Everything on a builder's wheelbarrow hangs on this member: hands, tray, feet and wheel. Sizes are in mm from the ground under the axle.
- Grips push 154 onto round 32 ends. The tips are 1,310 behind, 281 either side and 800 high.
- A crossbar 370 long fits between the sides, 680 behind and 320 high.
- A second crossbar lies on top, 315 behind. Its underside is 301 high and falls forwards at 6.5°.
- The feet stand 551 behind and 486 apart, on wear strips 2 thick.
- The axle is 195 high. Its plates, 126 over their outer faces, are fixed to the inner sides.
- The wheel is 390 across and 104 wide, and needs 10 clear.
- When tipped, the front must land ahead of the tyre within 65° and act as the pivot.
- Load: 1,180 N, centred 490 behind, lifted at the grips.
- 50,000 a year, outdoors.

The grips fix the diameter at 32, so wall and steel are mine to choose. Each hand lifts 1,180 × 490 / 1,240 / 2 = 233 N, about 560 mm behind the rear crossbar. A 1.5 wall gives a section modulus of 1,047 mm³ and about 125 MPa there. S355 leaves room for shocks.

I make it as one length, 4.4 m, from grip to grip. Each side drops to a U-shaped foot, climbs to a knee and runs on to a shared nose, so no joint interrupts the load path.

A CNC mandrel bender makes all twelve bends. Ten have a radius of 85. The axle plates put the rails 158 apart on centres, where two 85 bends would not fit across the nose, so those two are 55 with 48 straight between them. The nose reaches 259 ahead of the axle, 64 beyond the tyre, and lands at 56°. It is powder coated after welding.

The model, in CadQuery:

```python
"""Main tube."""

import math

import cadquery as cq

HEAVY_T = 4  # thickness of the second crossbar, which lies on top of the tube
DECK_SLOPE = 6.5
DECK = cq.Location((-659, 0, 344)) * cq.Location((0, 0, 0), (0, 1, 0), DECK_SLOPE)
TUBE_D = 32
TUBE_WALL = 1.5
TUBE_BEND_R = 85
NOSE_BEND_R = 55
RAIL_Y = 79
RAIL_DEPTH = TUBE_D / 2 + HEAVY_T
HANDLE_END = cq.Vector(-1310, 281, 800)
HANDLE_BEND = cq.Vector(-1071, 254, 714)
HIP = cq.Vector(-685, 199, 312)
FOOT = cq.Vector(-577, 303, -189)
KNEE = cq.Vector((DECK * cq.Location((272, 133, -RAIL_DEPTH))).toTuple()[0])
RAIL_BEND = cq.Vector((DECK * cq.Location((595, RAIL_Y, -RAIL_DEPTH))).toTuple()[0])
NOSE = cq.Vector(243, RAIL_Y, 238)
SIDE = [HANDLE_END, HANDLE_BEND, HIP, FOOT, KNEE, RAIL_BEND, NOSE]
SIDE_RADII = [TUBE_BEND_R] * 5 + [NOSE_BEND_R]


def mirrored(point):
    return cq.Vector(point.x, -point.y, point.z)


def bent_path(corners, radii):
    """Straight runs between the corners, joined by tangent arcs."""
    edges = []
    start = corners[0]
    for before, corner, after, radius in zip(corners, corners[1:], corners[2:], radii):
        back = (before - corner).normalized()
        ahead = (after - corner).normalized()
        half_angle = back.getAngle(ahead) / 2
        setback = radius / math.tan(half_angle)
        arc_start = corner + back * setback
        arc_mid = corner + (back + ahead).normalized() * (radius / math.sin(half_angle) - radius)
        arc_end = corner + ahead * setback
        edges.append(cq.Edge.makeLine(start, arc_start))
        edges.append(cq.Edge.makeThreePointArc(arc_start, arc_mid, arc_end))
        start = arc_end
    edges.append(cq.Edge.makeLine(start, corners[-1]))
    return cq.Wire.assembleEdges(edges)


MAIN_CORNERS = [mirrored(corner) for corner in SIDE] + SIDE[::-1]
MAIN_RADII = SIDE_RADII + SIDE_RADII[::-1]

tube_end = cq.Plane(origin=MAIN_CORNERS[0], normal=MAIN_CORNERS[1] - MAIN_CORNERS[0])

result = (
    cq.Workplane(tube_end)
    .circle(TUBE_D / 2)
    .circle(TUBE_D / 2 - TUBE_WALL)
    .sweep(bent_path(MAIN_CORNERS, MAIN_RADII), transition="transformed")
)
```
